The turret of a pan-tilt camera is a yoke whose two cheeks hold the tilting head. The left cheek, with its sensor and leads, needs a cover that looks finished from all sides, as it turns in front of the patient.

Sizes from the pan axis and the camera's underside:
- Yoke: its U-shaped liner has its outer face 33.5 left of the axis and runs under the head at 61 high.
- Yoke floor: a disc of radius 57, top at 49.5. Two 2.2 tapping screws come up through it, 45 left and 29 to front and rear.
- Tilt axis at 122. Round it, a flag of radius 24 stands 40 out, and a coil of leads of radius 17 reaches 48 out.
- The fixed base below ends at 44.5.
- A second cover meets this one in the middle plane.
- Antennas stand 105 from the pan axis.

80 a year; wiped with a damp cloth.

The cover has to bulge round the tilt axis, for flag and coil, and be slim elsewhere. Such a double-curved shell would want a mould, which 80 pieces can't pay for, so it is printed in PA12 and painted.

The body is half a tapering drum, 64 in radius at the bottom, scooped in front and behind so the head can look out. Round the axis an ear stands out to about 56. Where the flag turns, the ear's radius is about 28; less the 1.8 mm wall, that leaves 2 mm.

Toward the yoke the shell is cut to the liner's own shape, 0.25 mm off it, and the same distance is left at the middle seam. That takes up the paint, but not the worst of the print, as each PA12 cover may come out 0.3 mm too large. So both covers are tried on the yoke before they are painted, and an edge that would force them apart is rubbed down until 0.2 mm is free. The lower edge is at 45.2, 0.7 above the fixed base.

Two bosses, 7 high, take the screws from below, so none shows. Their holes run right through, and the loose powder falls out.

CAD program (FreeCAD, mm):

```python
"""Left cover."""

import math
import FreeCAD as App
import Part
from FreeCAD import Vector

RIGHT = Vector(1, 0, 0)
LEFT = Vector(-1, 0, 0)
BACK = Vector(0, 1, 0)
UP = Vector(0, 0, 1)
SIDES = (-1, 1)


def grid(x, y, across, along):
    return [(x + i * across / 2, y + k * along / 2) for i in SIDES for k in SIDES]


PILOT = {2.2: 1.7, 2.9: 2.3, 3.5: 2.8}  # for tapping screws in plastic
WALL = 2
YOKE_Z = 47
YOKE_T = 2.5
TILT_Z, SLOT_HALF, SLOT_FLOOR, SLOT_EDGE, TURRET_Z = 122, 31.5, 63, 67, 45.2
TURRET_SIDE = [(64.2, TURRET_Z), (61, 84), (56.5, 118), (52.5, 134), (43, 153)]  # radius, height
CHEEK_SIDE = [(67, 49), (35, 74), (21, TILT_Z), (15, 143), (0, 150)]  # y, height
EAR_SIDE = [(28, 29), (42, 28), (58, 18)]  # x, radius about the tilt axis
COVER_WALL, COVER_PLAY = 1.8, 0.25
TURRET_SCREWS = grid(0, 0, 90, 58)


def block(xs, ys, zs):
    return Part.makeBox(xs[1] - xs[0], ys[1] - ys[0], zs[1] - zs[0], Vector(xs[0], ys[0], zs[0]))


def about(size, middle=0):
    return middle - size / 2, middle + size / 2


def upright(across, *runs):
    """An upright face, its outline given as lines (two points) and arcs (three points) of distance across and height."""
    edges = []
    for run in runs:
        points = [across * p.x + UP * p.y for p in run]
        if len(points) == 3:
            edges.append(Part.Arc(*points).toShape())
        else:
            edges.append(Part.makeLine(*points))
    return Part.Face(Part.Wire(edges))


def moved_in(points, inset):
    """The points of a curve, moved to the left of its way."""
    points = [Vector(*p) for p in points]
    return [p + UP.cross(b - a).normalize() * inset for a, p, b in zip(points[:1] + points, points, points[1:] + points[-1:])]


def turret_skin(inset):
    """The right half of the turret, or the room that lies so far inside it: a tapering drum, scooped in front and behind, with an ear round the tilt axis."""
    low = TURRET_Z - 5 * bool(inset)

    side = moved_in(TURRET_SIDE, inset)
    side[0] = Vector(side[0].x + 0.06 * (TURRET_Z - low), low)
    top, bottom = Vector(0, side[-1].y), Vector(0, low)
    drum = upright(LEFT, side[:3], side[2:], (side[-1], top), (top, bottom), (bottom, side[0]))
    drum = drum.revolve(Vector(0, 0, 0), UP, 360)

    rear = moved_in(CHEEK_SIDE + [(-CHEEK_SIDE[-2][0], CHEEK_SIDE[-2][1])], inset)
    chord = rear[3] - rear[2]
    sagitta = 42 - math.sqrt(42**2 - (chord.Length / 2) ** 2)
    bulge = (rear[2] + rear[3]) * 0.5 + chord.cross(UP).normalize() * sagitta
    side = [Vector(rear[0].x, low - 1)] + rear[:3] + [bulge, rear[3]]
    front = [Vector(-p.x, p.y) for p in side]
    cheek = upright(
        BACK,
        side[:2],
        side[1:4],
        side[3:],
        (side[5], rear[4], front[5]),
        (front[5], front[4], front[3]),
        (front[3], front[2], front[1]),
        (front[1], front[0]),
        (front[0], side[0]),
    )
    cheek = cheek.extrude(RIGHT * 70)

    # drawn below the tilt axis, so that the seam of the ear is buried in the cheek
    crown = [Vector(p.x, TILT_Z - p.y) for p in moved_in(EAR_SIDE, -inset)]
    inner, outer = Vector(crown[0].x, TILT_Z), Vector(crown[-1].x, TILT_Z)
    ear = upright(RIGHT, crown, (crown[-1], outer), (outer, inner), (inner, crown[0]))
    ear = ear.revolve(Vector(0, 0, TILT_Z), RIGHT, 360)

    return cheek.fuse(ear).removeSplitter().common(drum)


def slot_room(grow):
    """The U between the cheeks, in which the head swings."""
    half, sag = SLOT_HALF + grow, SLOT_EDGE - SLOT_FLOOR
    a = Vector(-half, SLOT_FLOOR - grow + sag)
    b = Vector(half, SLOT_FLOOR - grow + sag)
    c, d = Vector(half, 160), Vector(-half, 160)
    slot = upright(RIGHT, (a, Vector(0, SLOT_FLOOR - grow), b), (b, c), (c, d), (d, a))
    slot.translate(BACK * -70)
    return slot.extrude(BACK * 140)


def make_right_cover():
    screws = [(x, y) for x, y in TURRET_SCREWS if x > 0]
    room = turret_skin(COVER_WALL / 2)
    bosses = [
        block((x - 3, 70), about(6, y), (YOKE_Z + YOKE_T, YOKE_Z + YOKE_T + 7)).common(room)
        for x, y in screws
    ]
    cover = turret_skin(0).cut(turret_skin(COVER_WALL))
    for boss in bosses:
        cover = cover.fuse(boss)
    cover = cover.removeSplitter()
    cover = cover.cut(slot_room(WALL + COVER_PLAY))
    cover = cover.cut(block(about(COVER_PLAY), about(140), (0, SLOT_FLOOR)))  # the seam
    for x, y in screws:
        cover = cover.cut(Part.makeCylinder(PILOT[2.2] / 2, YOKE_T + 9, Vector(x, y, YOKE_Z - 1)))
    return cover.removeSplitter()


result = make_right_cover().mirror(Vector(0, 0, 0), RIGHT)
Part.show(result)
```
